A selector valve with ten stops, 36° apart, must tell its controller when it stands on one and which one is home. This piece turns with the valve's 10 mm shaft and is read by a slotted light sensor. Take the face of the shaft coupling as datum and measure forward. The sensor's 5 mm gap runs from 4 mm ahead to 1 mm behind; its legs end 11 mm from the axis and its gap is closed 19 mm out. The bore round it all is 34 mm. A screw hole in the shaft, 3.05 mm wide and 1.2 deep, lies 4.5 ahead and faces the sensor when the valve stands on home. A fixed nut begins 15.3 ahead. When the valve is opened the shaft may slide forward 2.5 mm, and this piece must stop it there. Quantity: 60 a year.

Two jobs meet here, a light shutter and an end stop, so the piece is a thin disc on a long hub. It is turned from 6061 and the slots are milled. Black anodising keeps stray light down.

The hub reaches 12.8 mm forward, which leaves the required 2.5 mm to the nut. At 20 mm across it clears the sensor's legs by 1 mm. The disc is 32 mm across and 1 mm thick, flush with the hub's rear end. It runs 3 mm from the gap's front wall and still clears it by 0.5 mm after the shaft has slid.

Nine slots are 1.5 mm wide, 5.4° at the rim, and the home slot is 3 mm. They reach in to 11.5 mm radius. An M3 set screw through the hub enters the shaft's hole, so the disc can be fitted at one angle only and can't creep along the shaft.

The part in build123d (millimetres):

```python
"""Position disc. z = 0 is the hub's front end and z runs rearward, so the coupling's face, the brief's datum, lies at z = 12.8.
The home slot and the screw both lie toward +y."""

from build123d import *

LEAD_IN = 0.5
EDGE = 0.3
SHEET = 1.5
MANIFOLD_Y = -35
BOSS_H = 1  # polished stator face, which pilots in the valve body
POSITIONS = 10
STEP = 360 / POSITIONS
COUPLING_Z = 20.5
DISC_D, DISC_T, DISC_HUB_D, DISC_SLOT_R, DISC_SLOT_W, DISC_HOME_W = 32, 1, 20, 11.5, 1.5, 3
DISC_SCREW_Z = 16
VALVE_BELL_Y = SHEET
ROTOR_Y = MANIFOLD_Y + BOSS_H
ROTOR_T = 6
VALVE_SHAFT_Y = ROTOR_Y + ROTOR_T
VALVE_HEAD_L = 5
VALVE_JOURNAL = 10
BEARING_W = 5  # the valve's ball bearing, a 6800
VALVE_BEARING_Y = VALVE_SHAFT_Y + VALVE_HEAD_L + 0.5
DISC_SPRINGS, DISC_SPRING_EACH = 7, 1.1
DISC_SPRING_Y, DISC_SPRING_L = VALVE_BEARING_Y + BEARING_W, DISC_SPRINGS * DISC_SPRING_EACH
THRUST_Y = DISC_SPRING_Y + DISC_SPRING_L
THRUST_L = 9
PRELOAD_Y = THRUST_Y + THRUST_L
PRELOAD_L = 7.5
SPINDLE_FLOAT = 2.5  # with the manifold off, the position disc's hub stops the spindle on the nut after so much
DOWN = (Align.CENTER, Align.CENTER, Align.MAX)


def facing(point, way, across=None):
    """A place at point whose z runs along way."""
    return Plane(point, x_dir=across, z_dir=way).location


def chamfered(profile):
    """The corners of a profile; a third number chamfers that corner."""
    points = []
    for before, (r, z, *size), after in zip(profile[-1:] + profile, profile, profile[1:] + profile[:1]):
        corner = Vector(r, z)
        ends = [corner + (Vector(*p[:2]) - corner).normalized() * size[0] for p in (before, after)] if size else [corner]
        points += [(p.X, p.Y) for p in ends]
    return points


def half_section(profile):
    """The sketch that a turned piece is revolved from: (radius, z) all round."""
    with BuildSketch(Plane.XZ) as sketch:
        with BuildLine():
            Polyline(chamfered(profile), close=True)
        make_face()
    return sketch.sketch


def drill(place, d, depth):
    """A flat-ended hole into the face at place, whose z points out of the metal."""
    with Locations(place):
        Cylinder(d / 2, depth, align=DOWN, mode=Mode.SUBTRACT)


DISC_Y = PRELOAD_Y + PRELOAD_L + SPINDLE_FLOAT
DISC_L, DISC_TAP_Z = VALVE_BELL_Y + COUPLING_Z - DISC_Y, VALVE_BELL_Y + DISC_SCREW_Z - DISC_Y
DISC_PROFILE = [(VALVE_JOURNAL / 2, 0, LEAD_IN), (DISC_HUB_D / 2, 0, EDGE), (DISC_HUB_D / 2, DISC_L - DISC_T), (DISC_D / 2, DISC_L - DISC_T), (DISC_D / 2, DISC_L), (VALVE_JOURNAL / 2, DISC_L)]
DISC_SLOTS = [(90 + k * STEP, DISC_SLOT_W if k else DISC_HOME_W) for k in range(POSITIONS)]

with BuildPart() as part:
    revolve(half_section(DISC_PROFILE), Axis.Z)
    with BuildSketch(Plane.XY.offset(DISC_L)):
        for angle, wide in DISC_SLOTS:
            with PolarLocations(DISC_D / 2, 1, start_angle=angle):
                SlotOverall(DISC_D - 2 * DISC_SLOT_R, wide)
    extrude(amount=-DISC_T, mode=Mode.SUBTRACT)
    drill(facing((0, DISC_HUB_D / 2, DISC_TAP_Z), (0, 1, 0)), 3, DISC_HUB_D / 2)  # M3 through

result = part.part
```
